Behind the low-voltage cabinet of an outdoor substation, a hood encloses the transformer's live terminals, and its floor has to keep out hands and any 2.5 mm probe from below while letting air in. Taking the cabinet's back wall and the middle line as datum, the floor lies between side walls at ±500 mm, on flanges that reach in to ±467 mm and have M6 points at ±481 mm, 160 and 380 mm behind the wall. Two frame uprights fill the front corners from ±450 mm outward and 100 mm back, and the edge of the tank's cover, level with the floor, stands 425 mm behind the wall; 300 floors are made a year, for weather from −45 to +40 °C.

A flat sheet with one upstand was chosen, because flanges already carry it at both sides and the other edges only have to close gaps; without the upstand it would be too limp at its back edge. It is laser-cut from 1.5 mm steel, bent once and painted.

With the sheet lying flat and the transformer at its nominal place, the outline keeps every seam below the 2.5 mm probe: 1 mm at the cabinet's wall, and 2 mm at the uprights, the side walls and the tank's cover. The sheet is therefore 996 mm wide and 422 mm deep, with a notch in each front corner for the upright.

Air enters through two groups of 14 slots. Each slot is 2.4 mm wide, just under the probe, and 80 mm long, which gives 28 × 2.4 × 80 = 5,400 mm² in all.

Four 6.6 mm holes take the M6 bolts. Between the flanges the sheet spans 934 mm, and without an upstand its middle would sag under its own 4.8 kg by 4 mm if its ends are held rigid and 19 mm if they can turn, while the tank's edge reaches only 15 mm below the floor's top. The back edge is therefore turned up 20 mm, with its outer face 423 mm behind the cabinet's wall. With 40 mm of the sheet the upstand makes an angle of 2,700 mm⁴, which sags 0.9 mm under the whole floor's 5.0 kg, even if its ends can turn. The front edge still sags, but down the cabinet's upright wall, so its seam doesn't widen.

The upstand ends at ±466 mm, because the floor slides in from behind, between back flanges on the side walls that also reach in to ±467 mm. Beside it the sheet stops 5 mm short to leave the bend free, and the flanges below close the gap. Its top stays 63 mm below the nearest live bolt.

The transformer has 1.5 mm of play in its foot bolts, which can open the seam at its cover to 2 + 1.5 = 3.5 mm, 1 mm more than the probe. At assembly it is therefore pushed toward the cabinet in its play until the seam at its cover is 2 mm or less, and only then bolted tight. The seams at the cabinet and the tank's cover may still open past 2.5 mm and are to be measured at assembly.

The part in CadQuery (millimetres):

```python
"""Hood floor."""

import cadquery as cq

SIDES = (-1, 1)
THIN = 1.5
CHANNEL_W = 100
CHANNEL_H = 50
CLEAR = {3: 3.4, 4: 4.5, 5: 5.5, 6: 6.6, 8: 9, 10: 11, 12: 13.5, 16: 17.5}
HALF = 500
LV_D = 400
VENT, VENT_PITCH = (2.4, 80), 12  # slots that pass no 2.5 probe
HOOD_FIX_X = 481
HOOD_FLOOR_END = 823
HOOD_FLOOR_FIX_Y = (560, 780)
UPSTAND, UPSTAND_X = 20, 466  # it passes between the side walls' back flanges


def mirrored(half):
    """A line from left to right, from its right half."""
    return [(-x, y) for x, y in half[::-1]] + list(half)


inner, outer = HALF - CHANNEL_H - 2, HALF - 2
back = HOOD_FLOOR_END - LV_D
foot = back - 5  # the sheet beside the upstand stops here, clear of its bend
part = (
    cq.Workplane("XY")
    .polyline(mirrored([(inner, 1), (inner, CHANNEL_W + 2), (outer, CHANNEL_W + 2), (outer, foot)]))
    .close()
    .extrude(THIN)
    .faces(">Z")
    .workplane(origin=(0, 0, THIN))
    .pushPoints([(s * HOOD_FIX_X, y - LV_D) for s in SIDES for y in HOOD_FLOOR_FIX_Y])
    .hole(CLEAR[6])
)
for s in SIDES:
    part = (
        part.faces(">Z")
        .workplane(origin=(s * 320, 250, THIN))
        .rarray(VENT_PITCH, 1, 14, 1)
        .rect(*VENT)
        .cutThruAll()
    )

# The upstand keeps the back edge from sagging
part = part.union(
    cq.Workplane("YZ", origin=(-UPSTAND_X, 0, 0))
    .moveTo(foot, 0)
    .lineTo(back - 2 * THIN, 0)
    .tangentArcPoint((2 * THIN, 2 * THIN))
    .lineTo(back, UPSTAND)
    .lineTo(back - THIN, UPSTAND)
    .lineTo(back - THIN, 2 * THIN)
    .tangentArcPoint((-THIN, -THIN))
    .lineTo(foot, THIN)
    .close()
    .extrude(2 * UPSTAND_X)
)

result = part
```
